The power board of a warehouse robot lies close to a swivelling castor and a moving wheel arm. It needs a cover against dirt from them and against tools dropped from above.

Datum: the board's centre on the floor plate; x inward to the robot's middle, y rearward, z up.
- Board 112 mm in x by 96 in y.
- Four threaded M3 posts at x = ±51, y = ±43, their tops at z = 61.6.
- Castor: sweeps a 59 mm radius about x = -6, y = 126.
- Wheel arm: its face is at x = -68. Under it, a rubber stop stands on a steel pad 10 mm high, whose edge is at x = -62 and which ends at y = -13.
- A frame beam, 65 mm high, already closes the front at y = -52.5, but for a grommeted cable opening of 43 × 27 mm at x = 10.
- Most cables leave toward the robot's middle.
- The cover comes off for fuse changes. It carries no load.
- Volume: 200 a year.

Two sides need no wall: the beam closes the front but for its cable opening, and the cables need the inward side open. That leaves a roof with two adjoining walls, one toward the castor and one toward the wheel arm.

With no load to carry, 1 mm 5052 sheet is enough. It folds well and needs no coating in a dry hall. One laser-cut blank with two bends makes the hood without a tool.

The roof is 114 × 98 mm, 1 mm beyond the board all round, and rests on the four posts. Its 3.4 mm holes take M3 screws, so four screws free the fuses.

The walls drop 60.6 mm and end 1 mm above the floor, so they shield the board's edge without rubbing. Their outer faces stand at y = 51 and x = -59. That leaves 16 mm to the castor's sweep, 9 mm to the arm and 3 mm to the pad under it.

The part in CadQuery (millimetres):

```python
"""Power hood. Its walls face the castor and the wheel arm; the frame beam closes its front.

z = 0 is the roof's underside, 61.6 above the floor plate; x and y are the brief's."""

import cadquery as cq

BOARD = (112, 96)
HOOD_H, HOOD_T, HOOD_LAP = 50, 1, 1
BOARD_T = 1.6
BOARD_EDGE = 5
STANDOFF_H = 10
CLEAR = {3: 3.4}


def bent(out, drop, thickness, radius):
    """The section of a strip that runs out along the roof and is bent down into a wall."""
    return (
        cq.Workplane("YZ")
        .moveTo(out - 5, 0)
        .lineTo(out, 0)
        .tangentArcPoint((out + radius, -radius), relative=False)
        .lineTo(out + radius, -drop)
        .lineTo(out + radius + thickness, -drop)
        .lineTo(out + radius + thickness, -radius)
        .tangentArcPoint((out, thickness), relative=False)
        .lineTo(out - 5, thickness)
        .close()
    )


turns = (0, 90)

length, width = (size + 2 * HOOD_LAP for size in BOARD)
drop = STANDOFF_H + BOARD_T + HOOD_H - 1

roof = cq.Workplane("XY").box(length, width, HOOD_T, centered=(True, True, False))
for turn in turns:
    along, out = (width, length / 2) if turn % 180 else (length, width / 2)
    wall = bent(out, drop, HOOD_T, HOOD_T).extrude(along / 2 - HOOD_T, both=True)
    roof = roof.union(wall.rotate((0, 0, 0), (0, 0, 1), turn))

result = (
    roof.faces(">Z")
    .workplane(origin=(0, 0, 0))
    .rarray(BOARD[0] - 2 * BOARD_EDGE, BOARD[1] - 2 * BOARD_EDGE, 2, 2)
    .hole(CLEAR[3])
)
```
